Air enters and leaves the robot's cabin through slots in its floor, and a loudspeaker sounds through a third set. Spray and dust come up from the road. Design the piece that keeps them out and lets air and sound pass; it will be replaced in service.

Each slot field is 44 across at most, centred under a unit 50 square. Two M4 screws hold the unit, at (20, 20) and (-20, -20) from the centre. Each passes a spacer, 8 outside and 5 long, which stands on the floor, so the gap to fill is 5 high. Under each of the two fans a slotted guard plate, 51 square and 1.5 thick, lies on the spacers and holds the foam off the rotor. Keep within 52 square, since a bracket's foot stands on the floor 26 from the centre. There is no load except the clamping. Three per robot, 900 a year plus spares.

Water-repellent, open-cell filter foam does both jobs: it breathes, and it stops drops and dust. It is cut flat by laser, which needs no tool and makes spares easy.

The pad is 51 square, so it covers the slot field with at least 3 mm to spare all round and ends just outside the unit's edge. It is 6 thick in a gap of 5. That light squeeze closes the path round its rim without crushing the cells. The spacers, not the foam, carry the screws' clamping.

Two holes of 7.8 grip the 8 mm spacers slightly, so the pad stays in place while the unit is fitted. They lie on one diagonal, like the screws. Corners have a radius of 4.

CAD program (CadQuery, mm):

```python
"""Vent filter."""

import cadquery as cq

FAN_SIZE = 50
FAN_PITCH = 40
FILTER_T = 6


def fan_screws(at):
    return [(at[0] + s * FAN_PITCH / 2, at[1] + s * FAN_PITCH / 2) for s in (-1, 1)]


result = (
    cq.Workplane("XY")
    .box(FAN_SIZE + 1, FAN_SIZE + 1, FILTER_T, centered=(True, True, False))
    .edges("|Z")
    .fillet(4)
    .faces(">Z")
    .workplane(origin=(0, 0, FILTER_T))
    .pushPoints(fan_screws((0, 0)))
    .hole(7.8)
)
```
